An A-shaped mast lifts a lidar and an emergency stop above a vehicle's deck. It has four legs, two on each slope, leaning 28 degrees from upright; each runs from the deck to the underside of a level platform 287 mm higher. Steel cross bars are welded between each pair; the lowest is bolted to the deck, and the platform is screwed to the highest. A sheet panel lies on the slope's outer face, with M4 screws on each leg's centre line 32 and 118 mm down from the top. People will grab the mast, so allow a 200 N push at the platform, shared by the four legs. It stands outdoors; 200 legs a year.

A lean of 28 degrees over 287 mm of height makes the leg 287 / cos 28° = 325 mm long. Both ends are mitred at that angle, so it stands flat on the deck and the platform lies flat on it.

I choose square steel tube, 20 x 2 mm. As a plain cantilever with 50 N at its tip it sees 16 N m, or about 22 MPa, so any stiffening by the panel and the upper bars is a bonus. The lowest bar is not: it alone fixes the leg to the deck. The flat outer face gives the panel a true seat, and the tube welds to the bars without shaping.

A 2 mm wall is too thin for a lasting M4 thread. The two holes are therefore 6 mm, for blind rivet nuts, through the outer wall only, with a small countersink that lets the nut's head lie flush under the panel. The nuts go in after coating.

The part in CadQuery (millimetres):

```python
"""Mast leg. Along z from its top, with the slope's outside toward +y."""

import math
import cadquery as cq

RIVET_NUT_HOLE = 6
LEAD_IN = 0.5
DECK_Z = 390
TUBE = 20
WALL = 2
MAST_TOP = 677
LEAN = 28
COS, TAN = (f(math.radians(LEAN)) for f in (math.cos, math.tan))
MAST_LEG_L = (MAST_TOP - DECK_Z) / COS
PANEL_SCREWS_DOWN = (32, 118)

MAST_LEG_START = TUBE / 2 * TAN  # the axis meets the top cut this far up the slope

bore = (
    cq.Workplane("XY", origin=(0, 0, -TUBE))
    .rect(TUBE - 2 * WALL, TUBE - 2 * WALL)
    .extrude(MAST_LEG_L + 2 * TUBE)
)

leg = (
    cq.Workplane("YZ")
    .polyline(
        [
            (-TUBE / 2, -MAST_LEG_START),
            (TUBE / 2, MAST_LEG_START),
            (TUBE / 2, MAST_LEG_L + MAST_LEG_START),
            (-TUBE / 2, MAST_LEG_L - MAST_LEG_START),
        ]
    )
    .close()
    .extrude(TUBE / 2, both=True)
    .edges("|Z")
    .fillet(WALL)
    .cut(bore)
)

# Through one wall of the tube, sunk for the nut's head.
leg = (
    leg.copyWorkplane(cq.Workplane("ZX", origin=(0, TUBE / 2, MAST_LEG_START)))
    .pushPoints([(down, 0) for down in PANEL_SCREWS_DOWN])
    .cskHole(RIVET_NUT_HOLE, RIVET_NUT_HOLE + 2 * LEAD_IN, 90, depth=WALL)
)

result = leg
```
